- Carrying handle for a pool robot's debris basket. The full basket hangs on it: 45 N at the middle of the grip.
- It turns in two ears whose outer faces are 200.9 mm apart at the holes. Each has a 5.3 mm hole through 3.4 mm of wall, and a slot 3.8 mm wide that opens horizontally toward the nose.
- The basket's lid lies 6 mm below the holes' axis. The handle must fold flat on it to either side and leave room for fingers when upright.
- Folded, it passes with the basket through an opening 213 mm wide that reaches 41 mm to each side of the pins.
- It goes on and comes off without tools, but never while carrying.
- Wet, chlorinated; 20,000 a year.

Carrying must lock the joint, so the pins do that work. They are 5 mm round with flats 3.6 mm apart, set so that they pass the slots only when the handle leans 45° past upright. Hanging upright, each pin turns its full 5 mm across a 3.8 mm slot.

The loop is 209.4 mm wide and reaches 39 mm from the pins, inside the opening. Upright, it leaves 35 mm under the grip for fingers. The bar is 12 mm high, so half of it fills the 6 mm to the lid and it lies flat either way.

I mould it in glass-filled polypropylene. The grip is 10 x 12 mm, hollowed from both sides to a 2.5 mm web, which avoids sink marks. As a beam on two pins it carries 45 x 202 / 4 = 2.3 N m, or about 13 MPa. It parts in its middle plane, so both halves of the mould draw straight.

CAD program (CadQuery, mm):

```python
"""Bail. The basket's handle, which folds onto the cover; the origin lies on its pins. It is drawn folded toward the nose, which is -x, with z up. The pins' flats pass the ears' keyholes only when it leans back by 45 degrees."""

import cadquery as cq

WALL = 2.5  # covers and small mouldings
DRAFT = 1
BAIL_REACH = 39
BAIL_BAR = 10
BAIL_H = 12
BAIL_Y = 101.2
BAIL_LEG = 3.5
BAIL_PIN = 5
BAIL_FLATS = 3.6
BAIL_OFF = 135

half, outer = BAIL_H / 2, BAIL_Y + BAIL_LEG
inner = BAIL_BAR - BAIL_REACH

bail = (
    cq.Workplane("XY")
    .moveTo(half, outer)
    .lineTo(10 - BAIL_REACH, outer)
    .tangentArcPoint((-BAIL_REACH, outer - 10), relative=False)
    .lineTo(-BAIL_REACH, 10 - outer)
    .tangentArcPoint((10 - BAIL_REACH, -outer), relative=False)
    .lineTo(half, -outer)
    .lineTo(half, -BAIL_Y)
    .lineTo(inner + 2, -BAIL_Y)
    .tangentArcPoint((inner, 2 - BAIL_Y), relative=False)
    .lineTo(inner, BAIL_Y - 2)
    .tangentArcPoint((inner + 2, BAIL_Y), relative=False)
    .lineTo(half, BAIL_Y)
    .close()
    .extrude(half, both=True, taper=DRAFT)
)

# round ends
ends = (
    cq.Workplane("XZ")
    .center(BAIL_H / 2, 0)
    .rect(BAIL_H, 2 * BAIL_H)
    .extrude(2 * outer, both=True)
    .cut(cq.Workplane("XZ").circle(half).extrude(2 * outer, both=True))
)
bail = bail.cut(ends)

groove = (
    cq.Workplane("XY", origin=(BAIL_BAR / 2 - BAIL_REACH, 0, -half))
    .placeSketch(cq.Sketch().rect(BAIL_BAR - 2 * WALL + 0.2, 2 * BAIL_Y - 2).vertices().fillet(2.4))
    .extrude(half - WALL / 2, taper=DRAFT)
)
bail = bail.cut(groove).cut(groove.mirror("XY"))

flats = (
    cq.Workplane("XY")
    .box(2 * BAIL_PIN, 2 * outer, BAIL_FLATS)
    .rotate((0, 0, 0), (0, 1, 0), -BAIL_OFF)
)
pin = (
    cq.Workplane("XZ", origin=(0, BAIL_Y + 1, 0))
    .circle(BAIL_PIN / 2)
    .extrude(1 + 4.5)
    .intersect(flats)
)
bail = bail.union(pin).union(pin.mirror("XZ"))

result = bail
```
